A drone's flight controller measures its own motion, so the rotors' vibration has to be kept from it. Design the small carrier that it is screwed to.

Everything is measured from the carrier's centre. The controller is 94 x 44 mm, weighs 75 g and sits on top, held from below by M3 screws at (±38, ±15). The carrier itself rides on four rubber dampers at (±38, ±29). Each damper snaps into a 6 mm hole in a 2 mm panel, and holds the carrier 10 mm above a shelf. Radios, masts and leads stand around it and leave 104 x 78 mm. A compass works nearby, so avoid magnetic material. The space is covered but can be damp. We build 100 aircraft a year, with one carrier each.

The carrier only has to be flat, stiff and non-magnetic, and its thickness is set by the damper's groove. I rout it from 2 mm phenolic laminate. It insulates, stands damp, and needs only drilling and one outline cut.

The plate is 96 x 72 mm. That backs the whole length of the controller and stays at least 3 mm inside the free space on every side, so it can sway on its dampers. The 6 mm damper holes keep 4 mm of material to the long edges, enough to push the rubber heads through without breaking out.

The four screw holes are 3.4 mm. Their heads lie below, in the 10 mm gap above the shelf. Corners are rounded to 6 mm. I leave out any lightening holes, as they would cost stiffness and save only a few grams.

The model, in CadQuery:

```python
"""Controller plate."""

import cadquery as cq

SHELF_T = 2
DAMPER_X = 38
DAMPER_Y = 29
DAMPER_NECK = 6
CRADLE_X, CRADLE_Y = 96, 72
FC_SCREWS = (76, 30)
M3_CLEAR = 3.4


def corners(x, y):
    return [(x, y), (-x, y), (-x, -y), (x, -y)]


DAMPERS = corners(DAMPER_X, DAMPER_Y)
FC_HOLES = corners(FC_SCREWS[0] / 2, FC_SCREWS[1] / 2)

plate = (
    cq.Workplane("XY")
    .rect(CRADLE_X, CRADLE_Y)
    .extrude(SHELF_T)
    .edges("|Z")
    .fillet(6)
)
plate = (
    plate.faces(">Z")
    .workplane(origin=(0, 0, SHELF_T))
    .pushPoints(FC_HOLES)
    .hole(M3_CLEAR)
)
plate = (
    plate.faces(">Z")
    .workplane(origin=(0, 0, SHELF_T))
    .pushPoints(DAMPERS)
    .hole(DAMPER_NECK)
)

result = plate
```
